- Upper half of a handheld remote for a camera head, worked by thumb.
- Datum: centre of the seam plane; y along the remote, z up.
- The lower half is 40 × 115 mm with 18 mm end radii. Its lip stands 1.5 mm above the seam, 1.8 mm inside the outline.
- A circuit board's top face lies at z = 3.2. Screws of 2.2 mm come up through it at (±11, 31) and (±9, −45).
- On the board: a joystick at y = 15, with a 16 mm dome whose foot is at z = 7.7 and, on a stem above it, a 16.4 mm thumb cap whose top is at z = 24.2; six keys with 9 mm caps, their tops at z = 13.5, in rows of three, two and one at y = −11, −22 and −33, 12.4 mm apart.
- A 26 × 14 mm screen, 0.8 mm thick at its rim, is glued in from above at y = 43. Its back, 23 × 11 mm, reaches 1.8 mm below the rim.
- Carried in a pocket. 200 a year.

Thumb reach and the board's layout fix where the openings go; the shell has to join them in a shape that sits well in the hand. I sinter it in PA12 and dye it, since the well and the posts then need no tooling.

The wall is 1.6 mm and the top stands 12 mm above the seam, so the keys are 1.5 mm proud. The top edge is rounded by 2.6 mm for the palm.

The joystick stands in a conical well, 26 mm wide at the top and 18 mm at the bottom. It lets the stick lean and sinks its dome almost to the surface. The thumb cap still stands 12.2 mm above the top, where a pocket can catch it and drive the head; a stick 8 mm shorter, with a 10 mm cap, works in the same well and should take its place. That one still stands 4.2 mm above the top and can be pushed in a pocket, so the remote's software must have a lock too: two keys held together for two seconds shut off the stick and the other keys before it is pocketed, and free them again. Key holes are 9.6 mm for 9 mm caps, in a field sunk by 0.3 mm that a thumb can find in the dark.

The screen drops into a 0.8 mm recess and lies flush. Four 5 mm posts reach down to the board and clamp it when the screws are driven.

CAD program (FreeCAD, mm):

```python
"""Remote top. Here z = 0 is the underside of the whole remote, 12 below the seam."""

import FreeCAD as App
import Part
from FreeCAD import Vector

REMOTE_W, REMOTE_L, REMOTE_H, REMOTE_SEAM, REMOTE_R, REMOTE_WALL = 40, 115, 24, 12, 18, 1.6
REMOTE_STICK_Y = 15
REMOTE_SCREEN_Y = 43
REMOTE_KEY_D = 9
REMOTE_KEYS = [(12.4 * (k - (n - 1) / 2), -11 * (4 - n)) for n in (3, 2, 1) for k in range(n)]
REMOTE_BOARD_Z = 14
REMOTE_SCREWS = [(-11, 31), (11, 31), (-9, -45), (9, -45)]


def rod(d, at, length):
    return Part.makeCylinder(d / 2, length, Vector(*at))


def pad(w, l, r, low, high, at=(0, 0)):
    box = Part.makeBox(w, l, high - low, Vector(at[0] - w / 2, at[1] - l / 2, low))
    return box.makeFillet(r, [e for e in box.Edges if e.BoundBox.ZLength > (high - low) / 2])


def remote_form(inset):
    high = REMOTE_H - inset
    form = pad(REMOTE_W - 2 * inset, REMOTE_L - 2 * inset, REMOTE_R - inset, REMOTE_SEAM, high)
    return form.makeFillet(2.6 - inset, [e for e in form.Edges if e.CenterOfMass.z > high - 0.01])


def make_remote_top():
    top = remote_form(0).cut(remote_form(REMOTE_WALL))

    # the stick's well
    well_at = Vector(0, REMOTE_STICK_Y, REMOTE_H - 3.8)
    top = top.fuse(Part.makeCone(18 / 2 + REMOTE_WALL, 26 / 2 + REMOTE_WALL, 3.8, well_at))
    top = top.removeSplitter()
    top = top.cut(Part.makeCone(18 / 2, 26 / 2, 3.8, well_at))

    for x, y in REMOTE_KEYS:
        top = top.cut(rod(REMOTE_KEY_D + 0.6, (x, y, REMOTE_H - REMOTE_WALL), REMOTE_WALL))

    # the keys' field
    corners = [Vector(*REMOTE_KEYS[k], 0) for k in (0, 5, 2)]
    field = Part.Face(Part.makePolygon(corners + corners[:1]))
    field = field.makeOffset2D(REMOTE_KEY_D / 2 + 1.2).extrude(Vector(0, 0, 0.3))
    top = top.cut(field.translated(Vector(0, 0, REMOTE_H - 0.3)))

    top = top.cut(pad(26.2, 14.2, 2.1, REMOTE_H - 0.8, REMOTE_H, (0, REMOTE_SCREEN_Y)))
    top = top.cut(pad(23.4, 11.4, 1, REMOTE_H - 2, REMOTE_H, (0, REMOTE_SCREEN_Y)))

    for x, y in REMOTE_SCREWS:
        at = (x, y, REMOTE_BOARD_Z + 1.2)
        top = top.fuse(rod(5, at, REMOTE_H - REMOTE_BOARD_Z - 2))
        top = top.cut(rod(1.7, at, 7))
    return top.removeSplitter()


result = make_remote_top()
Part.show(result)
```
